- Feels for glass under one corner of a window cleaning robot. On glass, a light beam must pass; past an edge, or with the plunger stuck out, it must be blocked.
- Datum: axis of the housing's bore, glass at z = 0, z away from it.
- Housing: bore 13.3 mm, tapering to 13.1 mm, from z 1 to z 12; above it a roof to z 14, with a 3.3 mm hole 2.5 mm inboard of the axis.
- Spring on the small hole's axis: 4.6 mm outside, 11 mm long under the roof, 0.6 N there and 0.13 N/mm.
- Clip on the roof: 0.6 mm thick, for a 2.3 mm groove.
- Beam: z 21.3, parallel to the line from the small hole's axis to the bore's, and 0.4 mm to one side of it. It crosses a sensor's fork, 4 mm wide and closed from z 25.4 up.
- Motion: 3 mm at most, sliding over wet glass at 150 mm/s.
- 800,000 a year.

It slides on glass and in its housing, wet and without grease, so I choose acetal, moulded.

The foot is a rounded cup, 12.8 mm across, that hangs 2.5 mm past the glass plane. Its rim stops on the roof after 3 mm. The cup takes the spring, which presses with about 0.9 N on the glass.

A 3 mm rod rises through the roof, with a groove for the clip. Its head ends 0.8 mm above the beam and blocks it while the plunger hangs free. Below lies a notch, 2.2 mm high. On glass the rod is 2.5 mm up, and the beam passes through the notch's middle. The notch is cut 0.8 mm deeper than the beam's line.

The gate sits on a flat 5.9 mm from the axis, so its vestige stays clear of the bore.

The model, in FreeCAD:

```python
"""Plunger."""

import math
import FreeCAD as App
import Part
from FreeCAD import Vector

WALL = 2
HOUSING_TOP = 14
TIP_D, TIP_Z, PLUNGER_TRAVEL = 12.8, -2.5, 3
GATE_FLAT = 5.9  # from the plunger's axis: the flat lies 0.7 inside the housing's bore, which leaves room for the gate's vestige
ROD_X, ROD_D, CORNER_BOARD_Z = -2.5, 3, 26.5  # the rod stands inboard of the tip's axis
OPTO_BEAM = 5.2
BEAM_AT, BEAM_Z, ROD_HEAD, ROD_NOTCH = (ROD_X, 0.4), CORNER_BOARD_Z - OPTO_BEAM, 0.8, (1.4, 3.6)  # the head ends over the beam, and the notch lies under it
NOTCH_FLOOR = BEAM_AT[1] - 0.8
PLUNGER_SPRING = dict(wire=0.3, outer=4.6, active_coils=7, free_length=15.5, fitted_length=11)


def outline(points):
    """A closed figure of (radius, z). A point of four numbers is an arc: through the first two, to the last two."""
    edges = []
    for start, end in zip(points, points[1:] + points[:1]):
        a, b = [Vector(p[-2], 0, p[-1]) for p in (start, end)]
        if len(end) == 4:
            edges.append(Part.Arc(a, Vector(end[0], 0, end[1]), b).toShape())
        else:
            edges.append(Part.LineSegment(a, b).toShape())
    return Part.Face(Part.Wire(edges))


def turned(points):
    """A figure of (radius, z) revolved about Z."""
    return outline(points).revolve(Vector(0, 0, 0), Vector(0, 0, 1), 360)


def block(x0, x1, y0, y1, z0, z1, angle):
    """A rectangle extruded from z0 up to z1; it narrows toward z1 by the draft angle."""
    d = (z1 - z0) * math.tan(math.radians(angle))
    # a wedge tapers along its Y, which is turned up to Z
    wedge = Part.makeWedge(x0, z0, -y1, -y1 + d, x0 + d, x1, z1, -y0, -y0 - d, x1 - d)
    wedge.rotate(Vector(0, 0, 0), Vector(1, 0, 0), 90)
    return wedge


top, seat, r = HOUSING_TOP - WALL - PLUNGER_TRAVEL, HOUSING_TOP - WALL - PLUNGER_SPRING["fitted_length"], ROD_D / 2

tip = turned([(0, TIP_Z), (3.7, TIP_Z + 1, TIP_D / 2, seat + 0.5), (TIP_D / 2 - 0.1, top - 0.3), (TIP_D / 2 - 0.4, top), (5.3, top), (5.1, seat), (0, seat)])

# a flat for the gate, and the wall behind it
tip = tip.fuse(block(-2.6, 2.6, -5.5, 1.1 - GATE_FLAT, seat, top - 0.3, 0.6)).removeSplitter()
tip = tip.cut(block(-5, 5, -8, -GATE_FLAT, 0, top, -0.6))

# rod with a groove for the clip; its notched end is the flag
rod = turned([(0, seat - 0.3), (r, seat - 0.3), (r - 0.13, HOUSING_TOP), (1.15, HOUSING_TOP), (1.15, HOUSING_TOP + 0.65), (r - 0.13, HOUSING_TOP + 0.65),
              (r - 0.2, BEAM_Z + ROD_HEAD - 0.2), (r - 0.4, BEAM_Z + ROD_HEAD), (0, BEAM_Z + ROD_HEAD)])
rod.translate(Vector(ROD_X, 0, 0))
notch = Part.makeBox(4, 2 - NOTCH_FLOOR, ROD_NOTCH[1] - ROD_NOTCH[0], Vector(ROD_X - 2, NOTCH_FLOOR, BEAM_Z - ROD_NOTCH[1]))

result = tip.fuse(rod).removeSplitter().cut(notch)
Part.show(result)
```
